Inside a robot joint, a greased reducer sits directly above an open motor, and something must keep the grease off the windings and the encoder below. The part rests on the windings in a housing of 70.06 mm bore; the rotor's neck, 23 mm across, passes through its middle at up to 1,333 rpm, and the reducer's screw heads begin 0.7 mm above the windings. It must not short the windings, carries no load, and 90 are needed a year.

With 0.7 mm of height there is no room for a lip seal, and one would also drag on the motor. A flat disc with a narrow gap is enough for grease, which does not run like oil.

I cut it by laser from 0.5 mm PET film. That leaves 0.2 mm under the screw heads, and the film insulates, so it may lie on the windings. The outside is 69.9 mm, which leaves a thin gap in the housing for adhesive. The hole is 23.6 mm, 0.3 mm clear of the neck all round: close enough to hold grease back, and wide enough that a disc bonded a little off centre does not rub.

CAD program (CadQuery, mm):

```python
"""Large grease shield. Bonded into the motor cup on the windings; its narrow gap round the rotor's neck keeps the reducer's grease out of motor and encoder."""

import cadquery as cq

GLUE_GAP = 0.1
CARRIER_NECK = 23
SHIELD_T = 0.5
SHIELD_GAP = 0.3

cs_d = 70

shield = (
    cq.Workplane("XY")
    .circle((cs_d - GLUE_GAP) / 2)
    .circle(CARRIER_NECK / 2 + SHIELD_GAP)
    .extrude(SHIELD_T)
)

result = shield
```
